Two sensors in an arm prosthesis pick up muscle signals through the skin. Each needs a housing for its contacts and amplifier that floats in the socket's wall.

Datum: the middle of the skin-side face; heights count away from the skin.
- Contacts: three metal plates, 4 mm wide and 2.5 mm thick, 7.5, 12 and 7.5 mm long, at 9.5 mm pitch. They touch the board and stand 0.3 mm proud.
- Board: 24.4 x 15.4 x 0.8 mm, with 2 mm free above it, then a bonded lid 2 mm thick.
- Suspension: a rubber mount at each end, its face 14 mm from the middle. Each has a slot of 3.1 x 1.55 mm, 3 mm deep, centred at height 3.2 mm, which should be stretched to grip.
- Window in the socket: 27.8 x 18.8 mm, corners 3.9 mm.
- The shell behind begins at 8.2 mm; 1 mm of travel under 5 N.
- Sweat; potting resin is poured in. 800 a year.

The window and the shell behind it set the size: 27 x 18 mm in plan, and 5 mm high so that the lid ends at 7 mm and leaves 1.2 mm for the travel. I print it in nylon powder, lying flat so that the arms run along the layers, and seal it against sweat.

Walls of 1 mm leave an open tray of 25 x 16 mm for the board, which also holds the resin. The floor's top is at 2.2 mm, so a 2.5 mm contact that touches the board stands 0.3 mm proud. Each contact sits in a 1 mm hump with sloping sides, which lifts it clear of the rest of the floor and lets it press into the skin.

The arms are flat ovals of 3.6 x 1.8 mm, which stretch the rubber slots by 0.5 and 0.25 mm. They are 3.5 mm long: 0.5 mm of gap and the slot's full 3 mm.

The part in build123d (millimetres):

```python
"""Electrode case."""

from build123d import *

GLUE = 0.1  # bond line
ELECTRODE_L, ELECTRODE_W, ELECTRODE_R = 27, 18, 3.5
ELECTRODE_H = 7
ELECTRODE_HUMP, ELECTRODE_FLOOR, ELECTRODE_WALL, ELECTRODE_LID = 1, 2.2, 1, 2  # floor, wall and lid
CONTACT_PITCH = 9.5
CONTACT_W = 4
END_CONTACT_L, MID_CONTACT_L = 7.5, 12
ARM_W = 3.6
ARM_T = 1.8
ARM_L = 3.5
ARM_Z = 3.2


def prism(length, width, corner, z0, z1, x=0):
    """An upright block with rounded corners."""
    outline = Face(Wire.make_rect(length, width, Plane(origin=(x, 0, z0))))
    return Solid.extrude(outline.fillet_2d(corner, outline.vertices()), (0, 0, z1 - z0))


CONTACTS = [(-CONTACT_PITCH, END_CONTACT_L), (0, MID_CONTACT_L), (CONTACT_PITCH, END_CONTACT_L)]
ELECTRODE_RIM = ELECTRODE_H - ELECTRODE_LID

top, wall = ELECTRODE_RIM, ELECTRODE_WALL
with BuildPart() as case:
    add(prism(ELECTRODE_L, ELECTRODE_W, ELECTRODE_R, ELECTRODE_HUMP, top))
    fillet(case.edges().group_by(Axis.Z)[0], 0.5)
    for x, length in CONTACTS:  # a hump under each contact
        with BuildSketch(Plane((x, 0, ELECTRODE_HUMP), z_dir=(0, 0, -1), x_dir=(1, 0, 0))):
            RectangleRounded(CONTACT_W + 2.8, min(length + 5, ELECTRODE_W - 2), 2.8)
        extrude(amount=ELECTRODE_HUMP, taper=30)
    with BuildSketch(Plane.YZ), Locations((0, ARM_Z)):
        SlotOverall(ARM_W, ARM_T)
    extrude(amount=ELECTRODE_L / 2 + ARM_L, both=True)
    add(prism(ELECTRODE_L - 2 * wall, ELECTRODE_W - 2 * wall, ELECTRODE_R - wall, ELECTRODE_FLOOR, top), mode=Mode.SUBTRACT)
    with BuildSketch():
        for x, length in CONTACTS:
            with Locations((x, 0)):
                RectangleRounded(CONTACT_W + 2 * GLUE, length + 2 * GLUE, 1.5 + GLUE)
    extrude(amount=ELECTRODE_FLOOR, mode=Mode.SUBTRACT)

result = case.part
```
